This spool stores the line on which a drone lowers its parcels.

Datum: the shaft's axis, with zero at mid-width.
- Line: 21 m of 1 mm braided polyethylene, its inner end fixed to the spool. It leaves toward a sheave about 105 mm away, and no device lays it from side to side.
- Shaft: 6 mm, with a 2 mm cross hole at mid-width through which a spring pin drives the spool.
- Frame: cheeks' inner faces at ±16 mm.
- A 36 mm gear motor lies parallel, its axis 51 mm from the shaft's.
- A servo's case reaches in through the cheek at -16 mm, as far as -6 mm. Its nearest corner is 31.3 mm from the shaft's axis.
- Line pull: up to 47 N. The drive gives at most 1.4 N m, so the outermost turn must stay under 59 mm diameter.
- Light, and unharmed by damp line.
- 24 a year.

Line pull and drive torque set the diameter; the servo's corner limits the flanges to a 31.3 mm radius, a little before the motor alongside would at 33 mm.

A 38 mm core, 22 mm wide and filled to 54 mm, offers 25,400 mm³. The line's own volume is 16,500 mm³, so it fits at a loose 65% fill. At 54 mm the pull takes 47 N × 27 mm = 1.27 N m, inside the drive's limit.

The narrow width matters because nothing lays the line: it wanders only 11 mm each side of centre on its way to the sheave. The 61 mm flanges stand 3.5 mm above the full winding and clear the motor by 2.5 mm, but the servo by only 0.8 mm.

Acetal is light, turns cleanly and takes up little water. All of the form is round, so a lathe makes it. Two drilled holes follow: one for the 2 mm cross pin, which can run far out into the solid core and so press lightly on the plastic, and one through a flange for the line's knot, counterbored from outside.

The knot lies in a recess 5 mm wide and 1.5 mm deep in the flange's outer face. In 1 mm line it is about 3 mm high, and the cheek is only 16 − 13.5 = 2.5 mm away, so on a plain flange it would rub. Sunk, it stands out 1.5 mm and clears the cheek by 1 mm. The 1 mm of flange left under it would bear even the full pull: round a 3 mm knot, 47 N / (π × 3 mm × 1 mm) = 5 MPa in shear, about a tenth of what acetal stands.

The model, in FreeCAD:

```python
"""Spool. Turned about Z."""

import FreeCAD as App
import Part
from FreeCAD import Vector

LEAD_IN = 0.5  # chamfer at one mouth of the shaft's bore
SHAFT_D = 6
CROSS_PIN = 2
SPOOL_CORE = 38
SPOOL_W = 22
SPOOL_D = 61
SPOOL_FLANGE = 2.5
SPOOL_KNOT = (21.5, 2)  # the line's end is knotted through one flange: radius, hole
KNOT_RECESS = (5, 1.5)  # keeps the knot off the frame's cheek: width, depth
X = Vector(1, 0, 0)
Z = Vector(0, 0, 1)
DOWN = Vector(0, 0, -1)


def boss(at, way, d, length):
    """A round feature that starts at a point."""
    return Part.makeCylinder(d / 2, length, Vector(*at), way)


def lead_in(at, way, d, size=LEAD_IN):
    """A chamfer at a bore's mouth."""
    return Part.makeCone(d / 2 + size, d / 2, size, Vector(*at), way)


rim, flange = SPOOL_D / 2, SPOOL_W / 2 + SPOOL_FLANGE

spool = boss((0, 0, -SPOOL_W / 2), Z, SPOOL_CORE, SPOOL_W).multiFuse([
    boss((0, 0, -flange), Z, SPOOL_D, SPOOL_FLANGE),
    boss((0, 0, SPOOL_W / 2), Z, SPOOL_D, SPOOL_FLANGE),
]).removeSplitter()

spool = spool.cut(boss((0, 0, -flange), Z, SHAFT_D, 2 * flange))
spool = spool.cut(lead_in((0, 0, flange), DOWN, SHAFT_D))
spool = spool.cut(boss((-rim, 0, 0), X, CROSS_PIN, SPOOL_D))
spool = spool.cut(boss((0, SPOOL_KNOT[0], -flange), Z, SPOOL_KNOT[1], SPOOL_FLANGE))
spool = spool.cut(boss((0, SPOOL_KNOT[0], -flange), Z, *KNOT_RECESS))

result = spool.removeSplitter()
Part.show(result)
```
